At the end of a long gripper tube, two pivoting jaws are worked by a push rod. The block between them is to be designed.

Datum: the tube's end face, on its axis; z points toward the jaws.

1. Tube: Ø25 outside, bored Ø20.5 for 13 mm from its end.
2. Push rod: Ø8, slides along the axis.
3. Jaws: shanks 6.9 mm thick, turning on Ø2.5 pins parallel to x at y = ±7.6, z = 36. Their tails reach back to z = 21.9 when the jaws are shut.
4. Each pin carries up to 600 N.
5. Guard plates cover all four sides. Each has M4 screws on its middle line at z = 7 and 17.5; those on the ±y sides also have M3 screws at x = ±6.2, z = 40.
6. Block and plates, 3 mm thick at most, must pass a 45 mm round hole.

We need 200 a year, for dry indoor work.

A square body gives every guard plate a flat seat. At 21 mm square it leaves 1.65 mm of metal outside each pin hole; with 3 mm plates all round it would measure 27 mm, or 38 mm across the corners, inside the 45 mm hole.

A 7 mm slot from z = 21.5 to the end at 45 takes the jaws with 0.1 mm of play and clears their tails. It leaves two cheeks 7 mm thick. Each pin is 20 mm long and held for 6.5 mm in both, so 600 N presses with 600 / (2 × 6.5 × 2.5) = 18 MPa.

The block is held by its spigot, 12 mm long and 0.07 mm larger than the tube's bore, pressed in. No screw then stands out from the tube. An 8.1 mm bore guides the rod.

Stainless 303 cuts cleanly and needs no coating. Spigot and bore are turned, the square and slot milled, and the cross holes drilled in a jig. The M4 threads run through to the bore.

The part in CadQuery (millimetres):

```python
"""Jaw block."""

import math
import cadquery as cq

PITCH = {3: 0.5, 4: 0.7, 5: 0.8, 6: 1.0, 7: 1.0, 8: 1.25, 10: 1.5}
BLOCK = 21
BLOCK_L = 45
BLOCK_SPIGOT = (20.5, 12)
BLOCK_SCREWS = (7, 17.5)
TIP_SCREWS = (6.2, 40)
ROD_D = 8
JAW_SLOT = (7, 21.5)
JAW_PIN = 2.5
JAW_PIVOT = (7.6, 36)


def tan(degrees):
    return math.tan(math.radians(degrees))


def tapped(x, z, m, depth):
    """A blind tapped hole from the +Y face, with its core drilled three pitches deeper."""
    face, core = BLOCK / 2, m - PITCH[m]
    bottom = face - depth - 3 * PITCH[m]
    return (
        cq.Workplane("XY", origin=(x, 0, z))
        .polyline([
            (0, face),
            (m / 2, face),
            (m / 2, face - depth),
            (core / 2, face - depth),
            (core / 2, bottom),
            (0, bottom - core / 2 / tan(140 / 2)),
        ])
        .close()
        .revolve(360, (0, 0), (0, 1))
    )


BLOCK_BORE, BLOCK_TIGHT = ROD_D + 0.1, 0.07

spigot = (
    cq.Workplane("XY")
    .circle((BLOCK_SPIGOT[0] + BLOCK_TIGHT) / 2)
    .extrude(-BLOCK_SPIGOT[1])
    .faces("<Z")
    .chamfer(0.8)
)
part = (
    cq.Workplane("XY")
    .box(BLOCK, BLOCK, BLOCK_L, centered=(True, True, False))
    .union(spigot)
    .faces(">Z")
    .workplane()
    .hole(BLOCK_BORE)
)

slot = cq.Workplane("XY", origin=(0, 0, JAW_SLOT[1])).box(
    JAW_SLOT[0], 2 * BLOCK, BLOCK_L + 1 - JAW_SLOT[1], centered=(True, True, False)
)
part = part.cut(slot)

# M4 screws in all four sides, through to the bore
for plane in ("YZ", "XZ"):
    screws = (
        cq.Workplane(plane)
        .pushPoints([(0, z) for z in BLOCK_SCREWS])
        .circle(4 / 2)
        .extrude(BLOCK, both=True)
    )
    part = part.cut(screws)

# M3 tip screws
for x in (-TIP_SCREWS[0], TIP_SCREWS[0]):
    screw = tapped(x, TIP_SCREWS[1], 3, 6.5)
    part = part.cut(screw).cut(screw.mirror("XZ"))

# Reamed pivot holes across the slot
pivots = (
    cq.Workplane("YZ")
    .pushPoints([(u * JAW_PIVOT[0], JAW_PIVOT[1]) for u in (-1, 1)])
    .circle(JAW_PIN / 2)
    .extrude(BLOCK, both=True)
)

result = part.cut(pivots)
```
